- Splits argon between a valve below and a valve beside it, at up to 200 °C. It must be leak-tight under vacuum.
- Datum: the point where the three gas ways meet.
- The lower valve's tube ends 17 mm below it, the side valve's 15 mm to one side, and the supply fitting's 14 mm above. All are 6.35 mm outside and about 4.6 inside.
- The three joints are butt-welded by an orbital head 12.7 mm wide, centred on the joint. It grips straight tube on both sides.
- A heated flat plate stands 12.7 mm behind the datum, parallel to all three ways. The part should take its warmth from there.
- 40 a year.

The welding head needs 6.35 mm of straight tube on each side of a joint. I give every port a stub 7 mm long, machined from the same 316L as the body, so the tee adds no welds beyond the three that join it to its neighbours.

Taking the stubs from the port distances leaves a body 17 mm high and 16 wide. Front to back I keep the full 25.4 mm of inch-square bar. The rear face then lies 12.7 mm from the gas ways, flat against the heated plate.

Two 4.6 mm drillings make the passages. One runs right through from top to bottom, and the other enters from the side and stops where they meet. No drilled end is left to plug, and no blind pocket holds gas. The part is electropolished before welding, as the valves could not stand the bath.

CAD program (CadQuery, mm):

```python
"""Carrier tee. The origin is the middle of the body's underside, 10 mm below the datum where the gas ways meet."""

import cadquery as cq

GAS_TUBE = 6.35
GAS_DRILL = 4.6
BUBBLER_SPAN = 76
DOSE_STUB = 23
VALVE_BASE = 12.7
WELD_STUB = 7
VALVE_REACH = DOSE_STUB + WELD_STUB
MANIFOLD_H = 24
MANIFOLD_AXIS = 10
GAS_BLOCK_H = MANIFOLD_H - WELD_STUB
TEE_L = BUBBLER_SPAN - 2 * VALVE_REACH


def make_carrier_tee():
    run = cq.Workplane("XY", origin=(0, 0, -WELD_STUB))
    branch = cq.Workplane("XZ", origin=(0, 0, MANIFOLD_AXIS))
    run_l = MANIFOLD_H + WELD_STUB
    branch_l = TEE_L / 2 + WELD_STUB

    return (
        cq.Workplane("XY")
        .box(2 * VALVE_BASE, TEE_L, GAS_BLOCK_H, centered=(True, True, False))
        .union(run.circle(GAS_TUBE / 2).extrude(run_l))
        .union(branch.circle(GAS_TUBE / 2).extrude(-branch_l))
        .cut(run.circle(GAS_DRILL / 2).extrude(run_l))
        .cut(branch.circle(GAS_DRILL / 2).extrude(-branch_l))
    )


result = make_carrier_tee()
```
